Twelve times a year we need a cover for the service hatch in the roof of a boat's electronics housing. It closes on a rim 15 mm high, 272 × 602 mm outside and 240 × 570 mm inside, with M5 threads, measured from the centre, at 128 mm to each side (±88 and ±263 mm along) and on the centreline at ±293 mm. A sponge ring of the rim's outline lies between, 5 mm thick when free and meant to be squeezed to 3.4 mm. The roof is flat for 310 mm across. A finger pull with an M6 stud, 14 mm long, is to be fitted. The cover lives in sun, salt spray and the jet of a hose.

A hose jet should not strike the seal directly, so the cover gets a skirt that turns down past the rim. That shape suits ASA sheet formed over a plug: one cheap tool is right for twelve a year, and ASA stands sunlight. The skin is 4 mm, and the skirt, with 3° of draft, stiffens its edge between screws.

Outside it is 290 × 620 mm at the lip, which stays on the flat of the roof and clears the rim by 4 mm inside. The top lies 15 + 3.4 + 4 = 22.4 mm above the roof. I make the skirt 22 mm deep, so it lands after another 0.4 mm and shows when the screws have gone too far. The screws stand 17 mm inside the lip's edge: one driven harder bends the sheet and can still crush the sponge around it, so each is tightened only until a 0.4 mm feeler just slides under the lip beside it. There the sponge is at 3.4 mm; with the lip on the roof it would be at 22 - 4 - 15 = 3.0 mm.

Ten 5.5 mm holes follow the rim's threads. The pull's 6.6 mm hole is 78 mm off centre and 135 mm along, where stud and nut hang inside the opening, well clear of the rim. This hole opens inside the seal, and its 0.3 mm of play around the stud would let a hose jet through to the electronics. So I bed the pull in neutral-cure silicone, in an unbroken ring around the stud, before the nut is tightened; a pull that has been off is cleaned and bedded anew.

The part in FreeCAD (millimetres):

```python
"""Pod hatch lid, the cover of the electronics housing. The origin is at its centre, on the outer top face, 22.4 above the roof."""

import math
import FreeCAD as App
import Part
from FreeCAD import Vector


def tan(a):
    return math.tan(math.radians(a))


def grid(xs, ys):
    return [Vector(x, y, 0) for x in xs for y in ys]


def pm(v):
    return (-v, v)


WALL = 4
LIP_DRAFT, LIP_R = 3, 8
HATCH_R, HATCH_IN, HATCH_RIM, FRAME_T = 40, 9, 16, 15
GASKET_GAP = 3.4
LID_Z = FRAME_T + GASKET_GAP + WALL
HATCH_SKIRT = LID_Z - 0.4  # the skirt lands before the foam is crushed
CLEAR = {3: 3.4, 4: 4.5, 5: 5.5, 6: 6.6, 8: 9}  # clearance holes
POD_HATCH_SIZE = (290, 620)
POD_PULL = Vector(-78, -135, 0)


def holes(body, places, d, depth, over=1):
    """Cuts a hole into the body at each place, against its z."""
    tools = [Part.makeCylinder(d / 2, depth + over, p - Vector(0, 0, depth)) for p in places]
    return body.cut(tools)


def hatch_plan(size, inset, z):
    """The rounded outline of the hatch at height z, drawn in by inset."""
    x, y = (v / 2 - HATCH_R for v in size)
    centres = [(x, y), (-x, y), (-x, -y), (x, -y)]
    arcs = [
        Part.makeCircle(HATCH_R - inset, Vector(cx, cy, z), Vector(0, 0, 1), 90 * k, 90 * k + 90)
        for k, (cx, cy) in enumerate(centres)
    ]
    edges = []
    for k, arc in enumerate(arcs):
        following = arcs[(k + 1) % 4]
        start = arc.valueAt(arc.LastParameter)
        end = following.valueAt(following.FirstParameter)
        edges += [arc, Part.makeLine(start, end)]
    return Part.Wire(edges)


def hatch_screws(size):
    x, y = (v / 2 - HATCH_IN - HATCH_RIM / 2 for v in size)
    count = round(size[1] / 150)
    return grid(pm(x), [(y - 30) * (2 * k / (count - 1) - 1) for k in range(count)]) + grid([0], pm(y))


def lid_plug(size, t):
    """The solid under the lid's skin, t inside it, from the lip of the skirt up."""
    lip, top = -HATCH_SKIRT, -t
    lower = hatch_plan(size, t, lip)
    upper = hatch_plan(size, t + (top - lip) * tan(LIP_DRAFT), top)
    plug = Part.makeLoft([lower, upper], True, True)
    rim = [e for e in plug.Edges if abs(e.CenterOfMass.z - top) < 0.01]
    return plug.makeFillet(LIP_R - t, rim)


size = POD_HATCH_SIZE
pull = POD_PULL

part = lid_plug(size, 0).cut(lid_plug(size, WALL))
part = holes(part, hatch_screws(size), CLEAR[5], WALL + 0.5)
part = holes(part, [pull], CLEAR[6], WALL + 0.5)  # opens inside the seal: the pull is bedded in sealant

result = part
Part.show(result)
```
